Closing a valve's handwheel from below, this cover carries the turn counter as a unit that can be assembled outside the wheel. Heights are from the rim's plane, radii from the wheel's axis.

- Wheel: four-lobed hollow, 61.4 mm across the lobes at the rim; 15 mm hub, cut flat on the axle's side, 6.4 mm from its centre, up to 10 mm height, and reaching 2 mm below the rim into the counter base; slots in hub and wall that shut the axle in from above and endwise; screw posts at ±24 mm end at 5.5 mm height, for 2.9 mm tapping screws.
- Axle: 2.5 x 24 mm, radial, at 9.7 mm height, from radius 6.65 mm.
- Tenths drum: 20 mm gear at radius 8 to 10.4 mm, then a 15.5 mm band out to 17.4 mm.
- Turns drum: 15.5 mm across, radius 17.9 to 28.1 mm. It needs holding at each of 8 positions, by the V notches, 0.7 mm deep, of its 6 mm cam, which is bare from radius 25.3 mm outward, and shielding from fingers below.
- Counter base: disc 40.5 mm across, from -2.6 to -0.8 mm, with a 15.5 mm bore. On top are a crown of teeth, out to radius 9.9 mm, and a lug at radius 18.7 to 19.7 mm, up to 3.5 mm height. It must turn freely but stay captive when the wheel is off.
- Forces of a few newtons; damp, warm air.
- 20,000 a year.

Cover, axle bearings, detent spring and retainer for the base are one PA6-GF30 moulding, which saves a metal spring and its fitting.

The plate is 1.5 mm thick and about 0.2 mm clear of the wheel's wall. One lobe is cut flat, so the gate's stub stays off that wall. A half-open fork near the hub and a drilled-through bracket at radius 28.4 to 30 mm carry the axle.

The base slides in sideways between two ledges below its edge and four pegs above, with 0.3 mm of play each way. Once the cover is on the wheel, the hub in the base's bore stops it from sliding out again.

A hood, 1.2 mm thick, encloses the turns drum from below. From its floor rises the detent, a leaf 11.5 mm long, 1.8 mm wide and 0.8 to 1 mm thick. Its nose is moulded 0.35 mm beyond the floor of the cam's notch, so it always presses: an estimated 0.6 N at rest and 1.7 N on a crest. A slot in the floor drains the hood and lets the mould form the leaf's nose.

CAD program (CadQuery, mm):

```python
"""Undercover. Closes the wheel from below. Its bracket and fork carry the axle, and its hood shields the turns drum and carries the detent.
The counter base slides in between its ledges and pegs, and so stays in mesh when the wheel is taken off."""

import cadquery as cq

WHEEL_D = 65
WAIST_D = 43.8
LOBE_ROOT, LOBE_TIP = (14, 12.9), (32, 9.9)  # radius and half width
WALL = 1.8
DRAFT = 1
CORE_DRAFT = 0.7
HUB_D = 15.2
POST_X = 24
COVER_Z, COVER_T, COVER_HOLE, PLAY = 4, 1.5, 3.2, 0.3
GATE_FLAT = 29.6  # on one lobe of the undercover, it keeps the gate's vestige off the wheel's wall
BASE_D = 40.5
BASE_T = 1.8
BASE_TOP = -0.8
LEDGE_W, LEDGE_LAP, LEDGE_T, PEG_D, PEGS = 8, 1, 1.2, 2, (18, 25)
AXLE_HOLE = 2.65
AXLE_Z = 9.7
AXLE_START = 6.65
DRUM_D = 15.5
TENTHS, UNITS, BRACKET = (8, 17.4, 17.7), (17.9, 25.3, 28.1), (28.4, 30)  # a drum's start and the ends of its band and hub
GEAR_W = 2.4
CAM_D = (4.6, 6)
DETENT, DETENT_X, DETENT_T, DETENT_NOSE, PRELOAD = (25.8, 27.6), 3.2, (1, 0.8), 0.8, 0.35
DRUM_ROOM, GEAR_ROOM, HOOD_FLOOR, HOOD_R, HOOD_EDGE, BRACKET_W = 14, 19, -1, 1.2, 1.8, 6
BASE_UNDER = BASE_TOP - BASE_T


def wheel_plate(inset=0.0, corner=1.8):
    root, tip = (LOBE_ROOT[0], LOBE_ROOT[1] - inset), (LOBE_TIP[0] - inset, LOBE_TIP[1] - 0.8 * inset)
    plane = cq.Workplane("XY", origin=(0, 0, COVER_Z))
    lobe = (
        plane.moveTo(*tip)
        .threePointArc((WHEEL_D / 2 - inset, 0), (tip[0], -tip[1]))
        .lineTo(root[0], -root[1])
        .lineTo(*root)
        .close()
        .extrude(COVER_T)
    )
    plate = cq.Workplane("XY", origin=(0, 0, COVER_Z)).circle(WAIST_D / 2 - inset).extrude(COVER_T)
    for angle in (0, 90, 180, 270):
        plate = plate.union(lobe.rotate((0, 0, 0), (0, 0, 1), angle))
    return plate.edges("|Z").fillet(corner)


def strip(z, width, start, end, x=0, corner=0):
    """A rectangle between two radii of the axle's lobe, which points toward -y."""
    outline = cq.Sketch().rect(width, end - start)
    if corner:
        outline = outline.vertices("<Y").fillet(corner).reset()
    return cq.Workplane("XY", origin=(x, -(start + end) / 2, z)).placeSketch(outline)


def both_sides(body):
    return body.union(body.rotate((0, 0, 0), (0, 0, 1), 180))


def cover_pockets():
    """The room in the undercover's hood, and over its two ledges."""
    top = COVER_Z + COVER_T
    room = strip(top, DRUM_ROOM, UNITS[0], BRACKET[0], corner=HOOD_R).extrude(HOOD_FLOOR - top, taper=CORE_DRAFT)
    ledge_room = strip(top, LEDGE_W + 2, BASE_D / 2 - 3, BASE_D / 2 + PLAY + 0.1).extrude(
        BASE_UNDER - PLAY - top, taper=CORE_DRAFT
    )
    return room.union(both_sides(ledge_room))


top, bridge, rim = COVER_Z + COVER_T, (AXLE_START, TENTHS[0] - PLAY), BASE_D / 2 + PLAY
face, back = DETENT_X - 0.1, DETENT_X - 0.1 + DETENT_T[1]

# as moulded; the cam holds it back by the preload
detent = (
    cq.Workplane("XZ", origin=(0, -DETENT[0], 0))
    .polyline([
        (DETENT_X, HOOD_FLOOR),
        (DETENT_X + DETENT_T[0], HOOD_FLOOR),
        (back, AXLE_Z + DETENT_NOSE),
        (face, AXLE_Z + DETENT_NOSE),
        (CAM_D[0] / 2 - PRELOAD, AXLE_Z),
        (face, AXLE_Z - DETENT_NOSE),
    ])
    .close()
    .extrude(DETENT[1] - DETENT[0])
    .intersect(strip(HOOD_FLOOR, DRUM_ROOM, *DETENT).extrude(DRUM_D, taper=CORE_DRAFT))
)

hood = (
    strip(COVER_Z, DRUM_ROOM + 2 * LEDGE_T, rim, BRACKET[0] + LEDGE_T, corner=HOOD_R + LEDGE_T)
    .extrude(HOOD_FLOOR - LEDGE_T - COVER_Z, taper=CORE_DRAFT)
    .faces("<Z")
    .edges("not >Y")
    .fillet(HOOD_EDGE)
)

gate = cq.Workplane("XY", origin=(GATE_FLAT, 0, COVER_Z - 1)).box(
    10, WHEEL_D, COVER_T + 2, centered=(False, True, False)
)
holes = (
    cq.Workplane("XY", origin=(0, 0, COVER_Z))
    .circle(HUB_D / 2 + PLAY)
    .pushPoints([(POST_X, 0), (-POST_X, 0)])
    .circle(COVER_HOLE / 2)
    .extrude(COVER_T)
)
cover = (
    wheel_plate(WALL + PLAY, 1)
    .cut(gate)
    .cut(holes)
    .union(strip(COVER_Z, HUB_D, *bridge).extrude(COVER_T))
    .cut(strip(COVER_Z, GEAR_ROOM, bridge[1], TENTHS[0] + GEAR_W + 3 * PLAY).extrude(COVER_T))
    .cut(strip(COVER_Z, DRUM_ROOM, bridge[1], rim).extrude(COVER_T))
)

ledge = strip(COVER_Z, LEDGE_W, BASE_D / 2 - LEDGE_LAP, rim + COVER_T).extrude(
    BASE_UNDER - PLAY - LEDGE_T - COVER_Z, taper=CORE_DRAFT
)
cover = cover.union(hood).union(both_sides(ledge)).cut(cover_pockets())

pegs = (
    cq.Workplane("XY", origin=(0, 0, COVER_Z))
    .rarray(*PEGS, 2, 2)
    .circle(PEG_D / 2)
    .extrude(BASE_TOP + PLAY - COVER_Z, taper=DRAFT)
)
cover = cover.union(pegs)

for places, height in ((bridge, AXLE_Z), (BRACKET, AXLE_Z + BRACKET_W / 2)):
    cover = cover.union(strip(top, BRACKET_W, *places).extrude(height - top, taper=CORE_DRAFT))

axle = cq.Workplane("XZ", origin=(0, 0, AXLE_Z)).circle(AXLE_HOLE / 2).extrude(WHEEL_D / 2)
# drains the hood, and lets the mould form the detent's nose
drain = strip(HOOD_FLOOR, DETENT_X, *DETENT, x=DETENT_X / 2).extrude(-LEDGE_T)
cover = cover.cut(axle).cut(drain).union(detent)

result = cover
```
